An operator turns this shaft with a removable handle, 250 N at 440 mm, to work a spring drive in a dusty switch room. Measured forward from the frame's face, it runs in a 16 mm bush at 0 to 6 mm and a 30 mm bush at 62 to 68 mm; a lever hub bored 16 mm turns freely on it from 6 to 26 mm, and two 5 mm crank plates bored 30 mm, at 27 and 57 mm, turn with it and take a spring's 1.9 kN at 44 mm (in one of every six, a free-running sleeve bored 30 mm replaces the front plate and bush). The handle's Ø17.8 nose enters 24 mm deep and has a Ø6 x 28 mm cross pin 15 mm from its tip, the handle's bar stands at 286 mm, a shutter slides past at 96 mm, and 3,600 shafts are needed a year.

The handle's 250 N x 0.44 m = 110 N m enters at the front and leaves through the crank plates. Only that length needs to be thick, so I turn a stepped shaft from S355, which welds well.

The front part is Ø29.87. It holds an Ø18 socket, 24 mm deep, with walls of 5.9 mm. A cross slot 8 mm wide and 12 mm deep takes the handle's pin with 2 mm of play. Each end of the pin presses with 110 / (2 x 0.0115) = 4.8 kN on about 5 x 6 mm, or 160 MPa.

The rear part is Ø15.92 and carries no handle torque. The spring loads the rear bush with about 0.63 kN, which bends the shaft at the step with 37 MPa. The hand's push on the bar, 221 mm in front of the front bush, can add 250 x 221 / 62 = 0.89 kN there, or 52 MPa. Together that is 89 MPa at most, about a quarter of the steel's yield. The step also keeps the lever's hub in place.

The front end stops at 94 mm, 2 mm behind the shutter. The plain Ø30 length suits welded plates and free sleeve alike.

CAD program (OpenSCAD, mm):

```openscad
// Operating shaft.

$fn = 96;

SEAM = 0.5;  // the shaft's rear end stands so far in front of the frame's face, z = 0
// off a running shaft; on a pressed one, and on a large or flatted one; along a shaft
RUN = 0.05;
TIGHT = 0.03;
FIRM = 0.08;
END_PLAY = 0.2;
SMALL_BUSH = [16, 20, 26];
LARGE_BUSH = [30, 34, 40];
// a thin bush closes by as much as it is pressed
SMALL_JOURNAL = SMALL_BUSH[0] - TIGHT - RUN;
LARGE_JOURNAL = LARGE_BUSH[0] - FIRM - RUN;
LEVER_OUT = 20;
LEVER_T = 6;
SOCKET_OUT = 94;
SOCKET_D = 18;
SOCKET_DEEP = 24;
SOCKET_SLOT = [8, 12];  // width, depth
CHAMFER = 0.8;
eps = 0.01;

// Turned shaft with its socket, as a profile of [radius, z].
module turned() {
    small = SMALL_JOURNAL / 2;
    large = LARGE_JOURNAL / 2;
    socket = SOCKET_D / 2;
    shoulder = LEVER_OUT + LEVER_T + END_PLAY;

    rotate_extrude()
        polygon([
            [0, SEAM],
            [small - CHAMFER, SEAM],
            [small, SEAM + CHAMFER],
            [small, shoulder],
            [large, shoulder],
            [large, SOCKET_OUT - CHAMFER],
            [large - CHAMFER, SOCKET_OUT],
            [socket + CHAMFER, SOCKET_OUT],
            [socket, SOCKET_OUT - CHAMFER],
            [socket, SOCKET_OUT - SOCKET_DEEP],
            [0, SOCKET_OUT - SOCKET_DEEP]
        ]);
}

// Slot across the socket's mouth.
module slot() {
    translate([-SOCKET_SLOT[0] / 2, -LARGE_BUSH[0], SOCKET_OUT - SOCKET_SLOT[1]])
        cube([SOCKET_SLOT[0], 2 * LARGE_BUSH[0], SOCKET_SLOT[1] + eps]);
}

difference() {
    turned();
    slot();
}
```
